- Job: takes a gearmotor's torque into the internal gear of a track wheel on a pool robot.
- Datum: the pinion's axis, z = 0 at the inner end of the wheel's teeth, z outward.
- Shaft: stainless, 8 mm, ending at z = 15. Two opposite flats, 6 mm apart, cover its last 16 mm. Its end has an M3 thread, 10 mm deep.
- Wheel gear: acetal, 60 teeth, module 2, 20°, profile shift 0.3. The gaps between its teeth narrow toward the web, by 0.03 mm per mm. Tips are at radius 58.9 mm and roots at 63.1 mm, from z = 0 to 23; axes 48 mm apart.
- Room: a fixed wall at z = −2 and the wheel's web at z = 23.
- Torque: 1.5 N m, peak 2.1 N m, at 99 rpm in both directions.
- Surroundings: chlorinated water with sand, no lubricant.
- It must come off with the wheel removed. 40,000 a year.

Centres of 48 mm against a 60-tooth, module 2 ring leave 12 teeth. Acetal runs against the ring without grease and does not rust. But the ring is acetal too, and that pair wears faster than two different plastics; chlorine also attacks acetal slowly. How long the teeth last in sandy pool water is still to be tested. Moulding gives teeth and flats in one shot.

The teeth are 17.6 mm long and mesh over 17 mm. They are shifted by 0.3, like the ring, which thickens their roots. They are also thinned a little, for backlash that lets sand through.

The bore bears on both flats of the shaft along its whole length, so the pressure at 2.1 N m peaks near 29 MPa; on one flat it would be twice that. For this the bore has no draft: it is 8.02 mm across, with flats 6.04 mm apart, from end to end. A draft of 0.6° would part the flats to 6.37 mm at the mouth. The load would gather at the shaft's tip, and the mouth would touch only once the acetal there had given by 0.16 mm. On a third of the length the peak would be near 87 MPa, beyond acetal's yield of about 65 MPa. Acetal comes off a polished core of this length without draft. A 2 mm end wall sits on the shaft's tip, and an M3 screw through it holds the pinion. Its head ends at z = 19.4, short of the web.

Six blind holes core out the thick body between bore and teeth, so that it cools more evenly.

The part in CadQuery (millimetres):

```python
"""Drive pinion."""

import math
import cadquery as cq

DRAFT = 0.6
WALL = 3  # thickness of the fixed wall behind the pinion
TRACK_X = 170
MODULE = 2
PINION_TEETH = 12
SHIFT = 0.3
BACKLASH = 0.2
GEAR_W = 17
FRAME_X = 165  # inner face of that wall, from the robot's middle, as TRACK_X is for z = 0
SHAFT_D = 8
FLAT = 3


def tan(angle):
    return math.tan(math.radians(angle))


def polar(r, angle):
    return r * math.cos(math.radians(angle)), r * math.sin(math.radians(angle))


FRAME_FACE = FRAME_X + WALL - TRACK_X


def gear(teeth, tip, root, z, thicker):
    """An involute outline with a tooth on x."""
    pitch_r = MODULE * teeth / 2
    base = pitch_r * math.cos(math.radians(20))

    def half(r):
        roll = math.acos(base / r)
        return math.degrees((MODULE * (math.pi / 2 + 2 * SHIFT * tan(20)) + thicker) / (2 * pitch_r) + tan(20) - math.radians(20) - math.tan(roll) + roll)

    start = max(root, base + 0.05)
    flank = [start + (tip - start) * k / 3 for k in range(4)]

    def at(r, hand, k):
        return polar(r, 360 * k / teeth + hand * half(max(r, start)))

    wire = cq.Workplane("XY", origin=(0, 0, z)).moveTo(*at(start, -1, 0))
    for k in range(teeth):
        rise, fall = [at(r, -1, k) for r in flank], [at(r, 1, k) for r in flank[::-1]]
        wire = (
            wire.spline(rise[1:], parameters=[0, 1, 2, 3], includeCurrent=True)
            .lineTo(*fall[0])
            .spline(fall[1:], parameters=[0, 1, 2, 3], includeCurrent=True)
        )
        if root < start:
            wire = wire.lineTo(*at(root, 1, k)).lineTo(*at(root, -1, k + 1))
        if k < teeth - 1:
            wire = wire.lineTo(*at(start, -1, k + 1))
    return wire.close().val()


def gear_teeth(teeth, tip, root, z0, z1, thicker):
    less = abs(z1 - z0) * tan(DRAFT)
    return cq.Solid.makeLoft([gear(teeth, tip, root, z0, thicker), gear(teeth, tip - less, root - less, z1, thicker - 2.9 * less)], True)


def pinion():
    pitch_r = MODULE * PINION_TEETH / 2
    return gear_teeth(PINION_TEETH, pitch_r + MODULE * (1 + SHIFT), pitch_r - MODULE * (1.25 - SHIFT), FRAME_FACE + 1.4, GEAR_W, -BACKLASH / 2)


def flat_bore(mouth, floor):
    """The room for a shaft with a flat on each side; without draft, so that the flats bear from end to end."""
    between = cq.Workplane("XY", origin=(0, 0, mouth)).rect(2 * (FLAT + 0.02), 2 * SHAFT_D).extrude(floor - mouth)
    return cq.Workplane("XY", origin=(0, 0, mouth)).circle((SHAFT_D + 0.02) / 2).extrude(floor - mouth).intersect(between)


core = cq.Solid.makeCone(1.4, 1.4 - (GEAR_W - 2) * tan(1), GEAR_W - 2, cq.Vector(0, 0, GEAR_W), cq.Vector(0, 0, -1))
cores = cq.Workplane("XY").polarArray(7.3, 30, 360, 6).eachpoint(lambda loc: core.moved(loc))

result = (
    cq.Workplane(obj=pinion())
    .cut(flat_bore(FRAME_FACE, GEAR_W - 2))
    .cut(cq.Workplane("XY").circle(3.3 / 2).extrude(GEAR_W))
    .cut(cores)  # cored
)
```
